An instrument's corner door has two legs. Studs hold the front leg, but the side leg's rear edge is free and could spring outwards. We want a small part inside that leg to hold it to the chassis.

Measure x back from the case's front, and height inwards from the leg's inner face, in mm. The leg ends at x 80.7. The chassis has a lip 1.5 thick, from x 69.5 back to a cross wall at x 80, standing 0.3 off the leg. Paint adds 0.07 to each face.

The door slides off forwards. The grip should be 3 to 5 N, let go within the first 7 mm, and find the lip again unaided. Friction on paint is about 0.2.

There is room from x 40 to 80, 10 high and 30 wide. A trap at up to 300 °C stands in the same bay. 500 a year.

A leaf spring fixed to the door can pinch the lip against the door's own sheet. I laser-cut it from 0.5 mm stainless spring steel 301, 18 mm wide, and bend it. The bends have a 2 mm inner radius, four times the thickness, so the hard strip doesn't crack. It is spot-welded to the door and painted with it.

From a 10 mm foot the strip rises, then slopes back at 10° to a nose 1.35 mm off the door. Only the nose touches the lip, 5 mm behind its edge, so it begins to let go after 5 mm. The last 4 mm turns up at 30° and opens to 3.3 mm, which guides the lip in.

With paint on all four faces, the lip lifts the nose by 1.5 + 0.28 − 1.35 = 0.43 mm. With the welds at mid-foot, the arm would be 23.5 mm long: 3 × 193,000 × 0.1875 / 23.5³ = 8.4 N/mm, so it pinches with 3.6 N. Stress is 3.6 × 23.5 / 0.75 = 113 MPa, low for this steel.

CAD program (build123d, mm):

```python
"""Door clip. Drawn free. The chassis's lip lifts it, and is pinched between it and the door.

The origin is the front end of the foot, on the leg's inner face, 46 mm back from the case's front. x runs back and z inwards.
"""

from build123d import *

X = Vector(1, 0, 0)
Z = Vector(0, 0, 1)
TONGUE_T = 0.5
TONGUE_W = 18
TONGUE_BEND = 2
TONGUE_LEGS = [(10, 0), (7, 30), (13, -10), (4, 30)]  # length and slope of its foot, rise, leaf and lead-in

points = [Z * TONGUE_T / 2]
for long, slope in TONGUE_LEGS:
    points.append(points[-1] + X.rotate(Axis.Y, -slope) * long)
with BuildPart() as clip:
    with BuildLine() as path:
        FilletPolyline(*points, radius=TONGUE_BEND + TONGUE_T / 2)
    with BuildSketch(Plane.YZ):
        Rectangle(TONGUE_W, TONGUE_T, align=(Align.CENTER, Align.MIN))
    sweep(path=path.line)

result = clip.part
```
